- Sits between a lug and a bearing at each rod pivot of a robot arm, and sets the gap between lug and rod.
- Slides on a 35 mm pin.
- One side: the lug's face, cast aluminium at most pivots. The pin's hole there has a 1 mm chamfer, so it is 37 mm wide at the mouth.
- Other side, 8 mm from the lug: the inner ring of a sealed bearing 35 x 72 x 27. The outer ring and seal must not be touched.
- The rod's eye turns round the spacer; its 62 mm bore begins 2 mm from the lug.
- Clamping force: 55 kN, from the pin's M16 screw.
- 1,000 a year.

The 55 kN is no trouble for steel, but it is for the cast lug. A plain 45 mm ring would bear on about 445 mm² there, or 124 MPa, and the aluminium would settle until the screw went slack. I widen the foot to 60 mm, the most that turns freely inside the eye's 62 mm bore. The area is then about 1,660 mm² and the pressure 33 MPa.

That width can't go right up to the bearing, or it would rub on the seal. The foot is therefore 6 mm thick, and the last 2 mm step down to 45 mm, which meets the inner ring only.

The bore is 35.1 mm, an easy slide on the pin, since the pin does the centring. C45 is hard enough for the small face at the bearing. The piece is turned from bar with 0.5 mm chamfers, and blackened.

The model, in FreeCAD:

```python
"""Pivot spacer."""

import FreeCAD as App
import Part
from FreeCAD import Vector

JOURNAL = 35
COLLAR = 45
SPACER_W = 8
SPACER_FOOT = 60

edge = 0.5
foot_r = SPACER_FOOT / 2
foot_top = SPACER_W - 2
collar_r = COLLAR / 2
bore_r = (JOURNAL + 0.1) / 2

# Half the section as corners (radius, height), with its proud corners chamfered
corners = [
    (foot_r - edge, 0),
    (foot_r, edge),
    (foot_r, foot_top - edge),
    (foot_r - edge, foot_top),
    (collar_r, foot_top),
    (collar_r, SPACER_W - edge),
    (collar_r - edge, SPACER_W),
    (bore_r + edge, SPACER_W),
    (bore_r, SPACER_W - edge),
    (bore_r, edge),
    (bore_r + edge, 0),
]

points = [Vector(r, 0, z) for r, z in corners]
section = Part.Face(Part.makePolygon(points + points[:1]))

result = section.revolve(Vector(0, 0, 0), Vector(0, 0, 1), 360)
Part.show(result)
```
